Output shaft of a planetary drive that turns a 100 mm chuck. z runs from the headstock's front face toward the motor.

- Chuck flange: bore 22, z -23 to -7.5, with a 6 mm keyway; drawn on by an M8 screw.
- Front bearing: bore 30, z -7.5 to 5.5, pressed on.
- Rear bearing: bore 40, z 40 to 55, pushed on by hand; behind it two wave springs and a circlip.
- Three planets: 34.4 across, 10 wide, z 14 to 24, on 8 x 20 mm pins at 21 mm radius, with 0.5 mm washers each side.
- Sun gear's hub, 28 across, comes in from behind; its bearing, 30 outside, lies at z 25.5 to 32.5.
- Room: 78 across from z 7.5 to 35, but only 73.85 between the ring gear's tooth tips, z 14 to 24; motor recess at z 61.5.
- Loads: 35 Nm; 200 N across at z -98.
- Play must be small.
- 500 a year.

I make shaft and planet cage in one piece, because a joint between them would add play. It is turned from toughened 42CrMo4; the nose, both journals and the sun bearing's seat are ground true to one another.

The cage is 72 mm across. Three windows, 40 wide and 11.2 long, let the planets in from the side; planet and washers take 11. The pins are pressed into 7.98 mm holes and reach 4.4 mm into each cheek.

The front journal is 30.01 for its press fit and the rear one 39.99, so that the springs can move that bearing. A bore of 31 mm admits the sun's hub.

At the nose's root, 200 N at 90 mm gives 18 Nm, about 22 MPa with keyway and thread taken out. The key carries 35 / 0.011 = 3.2 kN on 8 x 2.5 mm, or 160 MPa.

The part in CadQuery (millimetres):

```python
"""Spindle. Nose, both journals and the planets' cage in one piece."""

from math import cos, radians, sin
import cadquery as cq

PITCH = {3: 0.5, 4: 0.7, 5: 0.8, 6: 1, 8: 1.25, 10: 1.5}
RING_FIT = 0.01
CIRCLIP_PLAY = 0.1
PUSH_FIT = 0.01
NOSE_THREAD = 19
BLOCK_L = 65
BOSS_Z = -12.5
FRONT_BEARING, FRONT_Z = (30, 55, 13, 38), -7.5  # sealed 6006, which locates the spindle
REAR_BEARING, REAR_Z = (40, 68, 15, 49), 40  # sealed 6008
WAVE = (40.5, 48, 0.7)
WAVE_H = 2
WAVE_PLIES = 2
MOTOR_RECESS = 3.5
MODULE = 0.7
SUN = 12
PLANET = 48
ORBIT, PLANETS = MODULE * (SUN + PLANET) / 2, (0, 120, 240)
GEAR_Z, GEAR_W, GEAR_ROOM = 14, 10, 0.6
PLANET_PIN_L = 20
PIN_PRESS = 7.98
PIN_ROOM = 10
PIN_SPOT = 0.2
CARRIER_D, CARRIER_Z, CARRIER_BACK, CARRIER_BORE = 72, 8, 34, 31
CAGE_W, CAGE_R, CAGE_FLOOR = 40, 4.5, 7  # the three windows that the planets go in by
INPUT_BEARING = (17, 30, 7, 21)
NOSE_D, NOSE_KEY = 22, (6, 6, 14, 3.5, 2.8)  # DIN 6885 on 22
CIRCLIPS = {12: (11.5, 1, 1.8), 40: (37.5, 1.75, 4.4), 28: (29.4, 1.2, 2.9), 68: (71, 2.5, 5)}
FLANGE_T = 10
FLANGE_Z = BOSS_Z - 0.5 - FLANGE_T


def polar(r, angle):
    return r * cos(radians(angle)), r * sin(radians(angle))


def steps(z, *rows, bore=False, c=0.5):
    """Half outline (r, z) of a stepped shaft or bore from z on; rows are (diameter, end). Outer corners are chamfered by c."""
    way, points = (-1 if bore else 1), []
    for k, (d, end) in enumerate(rows):
        before, after = (rows[j][0] if 0 <= j < len(rows) else d - 9 * way for j in (k - 1, k + 1))
        points += [(d / 2 - way * c, z), (d / 2, z + c)] if way * (d - before) > 2 * c else [(d / 2, z)]
        points += [(d / 2, end - c), (d / 2 - way * c, end)] if way * (d - after) > 2 * c else [(d / 2, end)]
        z = end
    return points


def turned(outside):
    """The solid that a half outline (r, z) makes about z."""
    points = [(0, outside[0][1]), *outside, (0, outside[-1][1])]
    return cq.Workplane("XZ").polyline(points).close().revolve(360, (0, 0, 0), (0, 1, 0))


def tapped(d, depth, z):
    """A blind thread up from z, its core drilled three pitches deeper."""
    thread = cq.Workplane("XY", origin=(0, 0, z)).circle(d / 2).extrude(depth)
    core = cq.Workplane("XY", origin=(0, 0, z)).circle((d - PITCH[d]) / 2).extrude(depth + 3 * PITCH[d])
    return thread.union(core)


GEAR_END, FRONT_END, REAR_END = GEAR_Z + GEAR_W, FRONT_Z + FRONT_BEARING[2], REAR_Z + REAR_BEARING[2]
CAGE_Z, CAGE_END = GEAR_Z - GEAR_ROOM, GEAR_END + GEAR_ROOM
PINS, PIN_Z = [polar(ORBIT, angle) for angle in PLANETS], GEAR_Z + (GEAR_W - PLANET_PIN_L) / 2
PIN_DEPTH = PIN_Z + PLANET_PIN_L + 1 - CARRIER_Z
NOSE_END, NOSE_KEY_Z = FLANGE_Z + 0.5, (FLANGE_Z + FRONT_Z + 1) / 2
WAVE_Z = [REAR_END + k * WAVE[2] for k in range(WAVE_PLIES)]
CLIP_Z, SPINDLE_END = WAVE_Z[-1] + WAVE_H + CIRCLIPS[REAR_BEARING[0]][1], BLOCK_L - MOTOR_RECESS
NOSE_SEAT, FRONT_JOURNAL, REAR_JOURNAL = NOSE_D + RING_FIT, FRONT_BEARING[0] + RING_FIT, REAR_BEARING[0] - PUSH_FIT
SPINDLE_OUTSIDE = steps(NOSE_END, (NOSE_SEAT, FRONT_Z + 0.5), (FRONT_JOURNAL, FRONT_END), (36, CARRIER_Z), (CARRIER_D, CARRIER_BACK), (44, REAR_Z - 1), (REAR_JOURNAL, SPINDLE_END), c=0.3)
SPINDLE_INSIDE = [(INPUT_BEARING[1] / 2, CAGE_Z), *steps(CAGE_Z, (INPUT_BEARING[1], CARRIER_BACK), (CARRIER_BORE, SPINDLE_END), bore=True, c=0.3)[2:]]

spindle = turned(SPINDLE_OUTSIDE).cut(turned(SPINDLE_INSIDE))

# The circlip's groove, whose loaded face lies at CLIP_Z
groove_d, clip_t, _ = CIRCLIPS[REAR_BEARING[0]]
groove = (
    cq.Workplane("XY", origin=(0, 0, CLIP_Z))
    .circle((REAR_BEARING[0] + 1) / 2)
    .circle(groove_d / 2)
    .extrude(-(clip_t + CIRCLIP_PLAY))
)
spindle = spindle.cut(groove)

# The planets' windows
window = (
    cq.Workplane("YZ", origin=(CAGE_FLOOR, 0, GEAR_Z + GEAR_W / 2))
    .rect(CAGE_W, CAGE_END - CAGE_Z)
    .extrude(CARRIER_D / 2)
    .edges("|X")
    .fillet(CAGE_R)
)
for angle in PLANETS:
    spindle = spindle.cut(window.rotate((0, 0, 0), (0, 0, 1), angle))

# The planets' pins; their spotfaces also clear the shoulder below the carrier
pin_holes = cq.Workplane("XY", origin=(0, 0, CARRIER_Z)).pushPoints(PINS).circle(PIN_PRESS / 2).extrude(PIN_DEPTH)
pin_spots = cq.Workplane("XY", origin=(0, 0, CARRIER_Z + PIN_SPOT)).pushPoints(PINS).circle(PIN_ROOM / 2).extrude(-PIN_DEPTH)
spindle = spindle.cut(pin_holes).cut(pin_spots)

# The nose's thread and keyseat
spindle = spindle.cut(tapped(8, NOSE_THREAD, NOSE_END))
key_seat = (
    cq.Workplane("YZ", origin=(NOSE_D / 2 - NOSE_KEY[3], 0, NOSE_KEY_Z))
    .slot2D(NOSE_KEY[2], NOSE_KEY[0], 90)
    .extrude(NOSE_KEY[1])
)
spindle = spindle.cut(key_seat)

result = spindle
```
